One piece is to clamp a pusher propeller to its motor shaft and close off the hub behind. Take the face of the locking washer as datum, measuring aft.

The shaft has an M6 thread that ends 9.2 mm aft of that face. The washer is 10.8 mm across and the propeller's hub 20 mm. Seen from behind, the propeller turns anticlockwise at up to 12,500 rpm. The hub is driven by friction alone on a seat of about 6 mm mean radius, with a peak torque of 0.47 N m. The motor also brakes hard before landing, and the blades then fold back, leaving a free space 23 mm across round the axis.

Users change propellers in the field with one simple tool. 60 a year are wanted.

With friction of 0.15 the hub needs 0.47 / (0.15 x 0.006) = 520 N of clamping. An M6 thread gives that at about 0.2 x 520 x 0.006 = 0.6 N m, which a short bar supplies.

The piece is therefore a nut and a fairing in one, turned from 6061-T6 bar so that it runs true at 12,500 rpm. The thread is right-handed, so starting the motor tightens it. Braking works the other way, and there the washer holds.

The thread is 12 mm deep. The shaft fills 9.2 mm of it, one and a half diameters, and cannot bottom.

The collar matches the hub at 20 mm and stays inside the folded blades. Behind its 8 mm the outline curves to a blunt 2 mm tip at 26 mm. A 2.5 mm cross hole at 20 mm takes the bar. It lies clear of the bore's end and is drilled before the point is turned, while the flank is still a plain cylinder.

The part in OpenSCAD (millimetres):

```openscad
// Spinner.

$fn = 96;

SHAFT_D = 6;
SPINNER = [20, 26, 8];          // diameter, length, collar
SPINNER_THREAD = [12, 15.5];    // depth of the thread, depth of its core hole
TOMMY = [2.5, 20];              // diameter, height
SPINNER_TIP = 1;
SPINNER_ARC = 22.5;
DRILL_TIP = 1.5;

eps = 0.01;

d = SPINNER[0];
length = SPINNER[1];
collar = SPINNER[2];

module body() {
    steps = 32;
    arc_x = d / 2 - SPINNER_ARC;    // the arc leaves the collar upright
    sweep = atan2(length - collar, SPINNER_TIP - arc_x);

    rotate_extrude()
        polygon(concat(
            [[0, length], [0, 0], [d / 2, 0]],
            [for (i = [0 : steps - 1])
                let (a = sweep * i / steps)
                [arc_x + SPINNER_ARC * cos(a), collar + SPINNER_ARC * sin(a)]],
            [[SPINNER_TIP, length]]
        ));
}

module bore() {
    core_r = (SHAFT_D - 1) / 2;

    rotate_extrude()
        polygon([
            [0, -eps],
            [SHAFT_D / 2, -eps],
            [SHAFT_D / 2, SPINNER_THREAD[0]],
            [core_r, SPINNER_THREAD[0]],
            [core_r, SPINNER_THREAD[1]],
            [0, SPINNER_THREAD[1] + DRILL_TIP]
        ]);
}

difference() {
    body();
    bore();
    translate([0, 0, TOMMY[1]])
        rotate([90, 0, 0])
            cylinder(d = TOMMY[0], h = d + 2, center = true);  // for the bar that tightens it
}
```
